This plate joins a small robot arm to the frame of a kiosk. The datum is the arm's vertical axis; x runs across the kiosk.

- Below: two 40 mm square tubes along x, with centre lines at y = ±55 mm. M8 bolts pass down through them at x = ±90 mm.
- Above: the arm's flat round foot, 130 mm across. Six M6 screws, driven from above, stand on a 112 mm circle at 30°, 90° and so on every 60°. Two 6 mm dowels stand on the same circle at +60° and −60°; they must put a replaced arm back where it was.
- A cable socket, up to 28 mm across, hangs 17.5 mm below the foot on the axis. Its lead comes from underneath.
- Load: 130 N down and 80 Nm of tipping in any direction.
- The welded tubes may be a millimetre out of place.
- 120 a year.

The foot's screws come from above, so the plate itself must hold the threads. In 12 mm of S235 an M6 thread is two diameters long. The tipping moment asks little of it: 4 × 80 / (6 × 0.112) = 476 N on the worst screw.

The outline is laser-cut to 220 × 150 mm. In y it just covers both tubes, 110 + 40 mm; in x it reaches 20 mm past the M8 bolts. Those have 10 mm holes, whose play lets the plate be squared up on a welded frame.

Repeatable placing needs better than a laser edge. The two dowel holes are therefore drilled and reamed to 5.98 mm, so 6 mm dowels press in and stay with the plate when the arm is lifted off. The six threads are drilled and tapped in the same jig.

A 40 mm hole in the middle clears the 28 mm socket by 6 mm all round and lets the lead come up.

The model, in CadQuery:

```python
"""Arm plate."""

import cadquery as cq

SIDES = (-1, 1)

ARM_Y = 430
ARM_PLATE = (220, 150, 12)
ARM_RAIL_Y = (ARM_Y - 55, ARM_Y + 55)
ARM_BOLT_X = 90
TIGHT = 0.02
ARM_FOOT_PCD, FOOT_DOWEL = 112, (6, 20)
ARM_PLATE_BOLTS = [(s * ARM_BOLT_X, y - ARM_Y) for s in SIDES for y in ARM_RAIL_Y]

plate = (
    cq.Workplane("XY")
    .box(*ARM_PLATE, centered=(True, True, False))
    .edges("|Z")
    .fillet(8)
    .faces(">Z")
    .workplane(origin=(0, 0, 0))
    .hole(2 * 20)
    .faces(">Z")
    .workplane(origin=(0, 0, 0))
    .pushPoints(ARM_PLATE_BOLTS)
    .hole(10)
    # M6 foot bolts, tapped through
    .faces(">Z")
    .workplane(origin=(0, 0, 0))
    .polarArray(ARM_FOOT_PCD / 2, 30, 360, 6)
    .hole(6)
    # reamed foot dowels
    .faces(">Z")
    .workplane(origin=(0, 0, 0))
    .polarArray(ARM_FOOT_PCD / 2, -60, 120, 2)
    .hole(FOOT_DOWEL[0] - TIGHT)
)

result = plate
```
